The operator of our walk-along stacker sets speed with a thumb paddle on each side of the tiller head. Design the right one; 200 a year.

Distances are from the head's middle. The head's side face is at 44 mm and the grip's end at 72; the paddle turns between them. Head wall and grip each have a 16.5 mm bore on the paddle's axis, and both split along that axis, so a part can be laid in. An 8 mm square steel bar, which works the speed sensor, comes out of the head on the same axis and ends at 59.2 mm.

It swings 30° each way, and the space within 95 mm of the axis is free, but for the web that joins head and grip about 53 mm below the axis. A gloved thumb should find it without looking. Lost motion on the bar shows up as a jerky truck. Allow 100 N at the tip from a careless knock.

The paddle is a hollow ABS moulding, 27 mm thick in the 28 mm gap, with its tip about 80 mm from the axis. Yellow ABS makes it easy to see, and the shape would be slow to machine. It is open towards the head, with 2.5 mm walls and 2° of draft, so a plain two-part mould releases it.

A 16 mm hub stands out 5 mm on both sides and runs in the bores of head and grip. The bar therefore only turns with the paddle and needn't carry it.

The bar turns the paddle through a steel insert in the hub, because a square socket in the ABS itself would fail the knock. Round reliefs for the bar's corners would leave it flats 4.4 mm wide. If 20 mm of their length bore, a 100 N knock at 80 mm would press those with about 8000 / (20 x 4.4² / 3) = 62 MPa, and ABS yields near 45. Such a socket also needs draft: with 0.04 mm of play at the bar's end it has 0.45 mm at the mouth, so only the inner end would bear and the pressure there would be higher still. The flats would be crushed and the lost motion would grow.

The insert is a 22 mm length of 14 mm square steel bar, with an 8.05 mm square hole right through. Its corners are rounded to 1 mm, so that they don't crack the ABS, and its flats, then 12 mm wide, press the ABS with only about 8000 / (22 x 12² / 3) = 8 MPa. The speed sensor's bar reaches 12.2 mm into it and presses the steel with about 8000 / (12.2 x 8² / 3) = 31 MPa, which is little for steel. The play is about 0.4° each way. The hole runs on 9.8 mm past the bar's end, so a little epoxy, put in when the paddle goes onto the bar, keeps the bar from sliding along and losing its grip. The knock is still to be tested.

The moulder warms the insert and slides it onto a square pin in the mould, which keeps its hole clear. Inside the hollow the hub is 25 mm thick and leaves at least 3 mm of ABS round the insert. The insert fills the hub's length there but for 2.5 mm at each end. Over its flats the ABS is up to 6 mm thick and may sink a little, but head and grip hide the hub. A recess in the hub's outer end keeps the wall behind the insert at 2.5 mm. In the hub's inner end the bar passes freely through a 12 mm hole. The model draws insert and ABS as one solid.

CAD program (CadQuery, mm):

```python
"""Right wing: the right thumb paddle.

The origin is on the paddle's axis at its inner face, 44.5 mm from the head's middle. z points out to the grip, x to the side where the tip stands out, and y up the tiller.
"""

import math
import cadquery as cq

UP = (0, 0, 1)
DOWN = (0, 0, -1)
CAP_WALL = 2.5
WING_ROOT = CAP_WALL / 2
SEAT_ROOT = 0.4
WING_T = 27
HUB_D = 16
HUB_OUT = 5
WING_PROFILE = [(-18, -22, 16), (18, -20, 16), (32, 12, 30), (80, 28, 6), (68, 44, 7), (16, 34, 40), (-30, 46, 14)]
THROTTLE_SQUARE = 8
BAR_WAY = 11.8  # clears the bar's corners in the hub's inner end
INSERT_HUB, INSERT_HOLE, INSERT_LONG = 25, THROTTLE_SQUARE + 0.05, WING_T - 2 * CAP_WALL  # hub round the moulded-in insert of 14 mm square steel, which is drawn in one with the ABS


def rounded(before, corner, after):
    """Start, middle and end of the arc that rounds corner (u, v, radius)."""
    point = cq.Vector(*corner[:2])
    back, ahead = ((cq.Vector(*other[:2]) - point).normalized() for other in (before, after))
    half = back.getAngle(ahead) / 2
    run = corner[2] / math.tan(half)
    return point + back * run, point + (back + ahead).normalized() * (corner[2] * (1 / math.sin(half) - 1)), point + ahead * run


def outline(*corners):
    """A closed wire through corners (u, v, radius), rounded."""
    around = zip([corners[-1], *corners], corners, [*corners[1:], corners[0]])
    turns = [rounded(a, c, b) for a, c, b in around]
    last = turns[-1][2]
    sketch = cq.Workplane("XY").moveTo(last.x, last.y)
    for start, middle, end in turns:
        sketch = sketch.lineTo(start.x, start.y).threePointArc((middle.x, middle.y), (end.x, end.y))
    return sketch.close()


def boss(d, length, point, way=UP, draft=1):
    """Cone of a moulding: d is at the tip, which stands at the point, and it widens along way."""
    return cq.Workplane(obj=cq.Solid.makeCone(d / 2, d / 2 + length * math.tan(math.radians(draft)), length, point, way))


def rims(shape, d, z):
    """The edges at height z in which bosses or wells of about diameter d on the paddle's axis end."""
    def on_rim(edge):
        middle = edge.Center()
        return abs(edge.radius() - d / 2) < 0.7 and math.dist(middle.toTuple(), (0, 0, z)) < 0.1

    return shape.edges("%CIRCLE").filter(on_rim)


def wing_body(inset):
    profile = outline(*WING_PROFILE)
    if inset:
        profile = profile.offset2D(-inset)
    return profile.extrude(WING_T - inset, taper=2).faces(">Z").edges().fillet(4 - inset)


def wing_skin():
    skin = (
        wing_body(0)
        .union(boss(HUB_D, HUB_OUT, (0, 0, WING_T + HUB_OUT), DOWN))
        .cut(boss(10, WING_T, (0, 0, WING_T)))
    )
    skin = rims(skin, 10, WING_T).fillet(WING_ROOT)
    return rims(skin, HUB_D, WING_T).fillet(SEAT_ROOT)


def wing_socket():
    """The bar's way through the hub's inner end, and the square hole of the steel insert."""
    square = cq.Workplane("XY", origin=(0, 0, CAP_WALL)).box(INSERT_HOLE, INSERT_HOLE, INSERT_LONG, centered=(True, True, False))
    return boss(BAR_WAY, HUB_OUT + CAP_WALL, (0, 0, CAP_WALL), DOWN).union(square)


room = wing_body(CAP_WALL).cut(boss(INSERT_HUB, WING_T + HUB_OUT, (0, 0, -HUB_OUT)))
room = rims(room, INSERT_HUB, WING_T - CAP_WALL).fillet(WING_ROOT)

wing = wing_skin().cut(room).union(boss(HUB_D, HUB_OUT, (0, 0, -HUB_OUT)))
wing = rims(wing, HUB_D, 0).fillet(SEAT_ROOT)

result = wing.cut(wing_socket())
```
